This link spans 405 mm from a robot's elbow joint to its wrist. At the elbow face, which is the datum, it meets a 132 mm steel flange with a 90 mm recess 4.5 deep, eight M8 threads on a 112 mm circle and a 6 mm dowel at the top, 56 mm from the axis. At 405 mm the wrist has an 80 mm pilot bore 7.5 deep, M8 threads at ±42 across and ±56 up, and a dowel at the same height. Four 5 mm leads run inside and twist by 170° either way. The link sees up to 620 N m of bending and carries 10 kg at 530 mm beyond its end. It must pass a 250 mm round opening. Output: 300 a year.

Every kilogram here hangs on the elbow and shoulder, so the link is aluminium. A round tube resists bending alike at every roll. I cast it in A356 in sand round one straight core, flanges included, and heat treat it to T6. There is no weld to soften it.

With 86 mm outside and 72 inside, the section modulus is 31,800 mm³, and 620 N m makes 20 MPa. So stiffness counts more than strength: the 10 kg load bends the tube enough to lower the load by about 0.22 mm. The bore leaves the leads ample room to twist.

The elbow flange is 134 mm round and 14 thick, and the wrist flange 112 × 138 and 13 thick. Both ends are milled, with spigots 4 mm high and 0.08 under their bores. The flanges' backs are faced too, because the draft would tilt the screw heads. Reamed holes take the dowels.

The part in FreeCAD (millimetres):

```python
"""Forearm tube. It lies along x, with z up: the elbow face, the brief's datum, is at x = -250, and the wrist face at x = -655."""

import math
import FreeCAD as App
import Part
from FreeCAD import Vector


def polar(radius, angle):
    return radius * math.cos(math.radians(angle)), radius * math.sin(math.radians(angle))


CLEAR = {3: 3.4, 4: 4.5, 5: 5.5, 6: 6.6, 8: 9, 10: 11, 16: 18}
DRILL_POINT = 140
LEAD = 0.5  # lead-in on bores and spigots
MILLED_FIT = 0.08
DRAFT = 1
STOCK = 3
DOWEL = 6
FOREARM = 985
J4_RING_X = (-236, -250)
TUBE_PILOT = 90
PILOT_HEIGHT = 4
TUBE_D, TUBE_BORE, TUBE_FLANGE, TUBE_FLANGE_D, TUBE_PCD = 86, 72, 14, 134, 112
FORK_END = 330
FORK_PILOT = 80
TUBE_END, TUBE_END_FLANGE, TUBE_END_SIZE = FORK_END - FOREARM, 13, (112, 138)
TUBE_BACK_FACE = 47  # the screws' seats lie outside this

X = Vector(1, 0, 0)
rear, front, r = J4_RING_X[1], TUBE_END, TUBE_D / 2
back, behind = front + TUBE_END_FLANGE + 2, rear - TUBE_FLANGE - 2
wide = TUBE_END_SIZE[1]
slope = math.tan(math.radians(DRAFT))


def revolved(wire, z=0):
    """A solid of revolution about the line along x at height z."""
    return Part.Face(wire).revolve(Vector(0, 0, z), X, 360)


def bend(x, way, radius=20):
    """Three points of the arc from a flared end to the tube, which lies on the given side of x."""
    angle = math.atan2(4, 10)
    reach = radius * math.tan(angle / 2)
    return [
        Vector(x - way * reach * math.cos(angle), 0, r + reach * math.sin(angle)),
        Vector(x + way * (reach - radius * math.sin(angle / 2)), 0, r + radius * (1 - math.cos(angle / 2))),
        Vector(x + way * reach, 0, r),
    ]


def drafted(xs, zs, depth):
    """A rectangle in x and z, drawn both ways from y = 0 with draft."""
    sections = []
    for y in (-depth, 0, depth):
        inset = abs(y) * slope
        x0, x1, z0, z1 = xs[0] + inset, xs[1] - inset, zs[0] + inset, zs[1] - inset
        sections.append(Part.makePolygon([Vector(x0, y, z0), Vector(x1, y, z0), Vector(x1, y, z1), Vector(x0, y, z1), Vector(x0, y, z0)]))
    return Part.makeLoft(sections, True, True)


# tube with its spigots
rear_spigot, front_spigot = (TUBE_PILOT - MILLED_FIT) / 2, (FORK_PILOT - MILLED_FIT) / 2
front_bend, rear_bend = bend(back + 10, 1), bend(behind - 10, -1)
outline = Part.makePolygon([
    rear_bend[0],
    Vector(behind, 0, r + 4),
    Vector(rear, 0, TUBE_PILOT / 2 + STOCK),
    Vector(rear, 0, rear_spigot),
    Vector(rear + PILOT_HEIGHT - LEAD, 0, rear_spigot),
    Vector(rear + PILOT_HEIGHT, 0, rear_spigot - LEAD),
    Vector(rear + PILOT_HEIGHT, 0, 0),
    Vector(front - PILOT_HEIGHT, 0, 0),
    Vector(front - PILOT_HEIGHT, 0, front_spigot - LEAD),
    Vector(front - PILOT_HEIGHT + LEAD, 0, front_spigot),
    Vector(front, 0, front_spigot),
    Vector(front, 0, r + 4),
    Vector(back, 0, r + 4),
    front_bend[0],
]).Edges
outline += [
    Part.Arc(*front_bend).toShape(),
    Part.LineSegment(front_bend[2], rear_bend[2]).toShape(),
    Part.Arc(*reversed(rear_bend)).toShape(),
]
tube = revolved(Part.Wire(outline))

# round flange, with draft on its back
low = behind - 1
slab = Part.Face(Part.makePolygon([
    Vector(low, 0, -wide),
    Vector(low + wide * slope, -wide, -wide),
    Vector(rear, -wide, -wide),
    Vector(rear, wide, -wide),
    Vector(low + wide * slope, wide, -wide),
    Vector(low, 0, -wide),
])).extrude(Vector(0, 0, 2 * wide))
disc = Part.makeCylinder(TUBE_FLANGE_D / 2, 4 * TUBE_FLANGE, Vector(rear - 2 * TUBE_FLANGE, 0, 0), X).common(slab)

# wrist flange
half_width, half_height = TUBE_END_SIZE[0] / 2, (TUBE_END_SIZE[1] + 1) / 2
flange = drafted((front - STOCK, back + 0.5), (-half_height, half_height), half_width)
corners = [e for e in flange.Edges if abs(e.CenterOfMass.y) > half_width - 0.1 and e.BoundBox.XLength > 1]
flange = flange.makeFillet(11, corners)
flange = flange.cut(Part.makeBox(10, 2 * wide, 2 * wide, Vector(front - 10, -wide, -wide)))
for z in (TUBE_BACK_FACE + 0.5, -TUBE_BACK_FACE - 0.5 - wide):  # seats of the screws
    flange = flange.cut(Part.makeBox(4, 2 * wide, wide, Vector(front + TUBE_END_FLANGE, -wide, z)))

tube = tube.fuse(disc).fuse(flange).removeSplitter()

# seats of the screws
seat = Vector(rear - TUBE_FLANGE - 4, 0, 0)
tube = tube.cut(Part.makeCylinder(wide, 4, seat, X).cut(Part.makeCylinder(TUBE_BACK_FACE, 4, seat, X)))

tube = tube.cut(Part.makeCylinder(TUBE_BORE / 2, rear - front + 100, Vector(front - 50, 0, 0), X))

# screw holes
for k in range(8):
    y, z = polar(TUBE_PCD / 2, 22.5 + 360 * k / 8)
    depth = TUBE_FLANGE + STOCK
    tube = tube.cut(Part.makeCylinder(CLEAR[8] / 2, depth + 1, Vector(rear - depth, y, z), X))
for y in (-42, 42):
    for z in (-56, 56):
        tube = tube.cut(Part.makeCylinder(CLEAR[8] / 2, TUBE_END_FLANGE + STOCK + 1, Vector(front - 1, y, z), X))

# reamed dowel holes
core = (DOWEL - 0.2) / 2
point = core / math.tan(math.radians(DRILL_POINT / 2))
for x, way in ((rear, -1), (front, 1)):
    z = TUBE_PCD / 2
    profile = [(-1, 0), (-1, DOWEL / 2), (7, DOWEL / 2), (7, core), (8, core), (8 + point, 0), (-1, 0)]
    tube = tube.cut(revolved(Part.makePolygon([Vector(x + way * depth, 0, z + radius) for depth, radius in profile]), z))

result = tube
Part.show(result)
```
